Low down between two posts of a conveyor table, 60 mm square and 1,320 mm apart face to face, a member must tie the posts together and form the lower edge of a door or panel opening, 100 mm above the floor. Doors lap 8 mm over its outer face, which is flush with the posts, a 40 × 25 mm mullion may stand at mid-span, and in one of the eight places the floor of a 70 kg control cabinet is welded to the top. The machine's mains cable crosses underneath, so the lowest 30 mm above the floor stay free; the tables stand indoors and take 480 of these members a year.

The member has to be straight, flush and easy to weld to, and needs no holes. Rectangular S235 tube does this with two saw cuts and a coat of paint after welding.

Its 60 mm width equals that of the posts, so doors and mullion meet one plane. With a height of 50 mm it ends 50 mm above the floor, and the mains cable passes freely.

The cabinet is the heaviest load. If all of its 0.7 kN stood in the middle, 700 × 1,320 / 4 would give 231 N·m. The section with its 3 mm wall has a modulus of about 9,100 mm³, so the stress is 25 MPa, far below what S235 bears. The ends are cut square and butt against the posts.

CAD program (FreeCAD, mm):

```python
"""Long sill."""

import FreeCAD as App
import Part
from FreeCAD import Vector

TUBE = 60
TUBE_WALL = 3
BAY = 1380
SILL_H = 50
HEAVY_WALL = 8


def tube_corner(wall):
    """Outside radius: the heavy tubes are hot finished (EN 10210), the others cold formed (EN 10219)."""
    return (1.5 if wall >= HEAVY_WALL else 2) * wall


def rounded_bar(w, h, radius, length):
    """Solid bar along x, centred on the origin, with its long edges rounded."""
    bar = Part.makeBox(length, w, h, Vector(-length / 2, -w / 2, -h / 2))
    long_edges = [e for e in bar.Edges if e.BoundBox.XLength > length / 2]
    return bar.makeFillet(radius, long_edges)


def box_tube(w, h, wall, length):
    """Hollow section along x, centred on the origin."""
    outside = rounded_bar(w, h, tube_corner(wall), length)
    inside = rounded_bar(w - 2 * wall, h - 2 * wall, tube_corner(wall) - wall, length)
    return outside.cut(inside)


result = box_tube(TUBE, SILL_H, TUBE_WALL, BAY - TUBE)
Part.show(result)
```
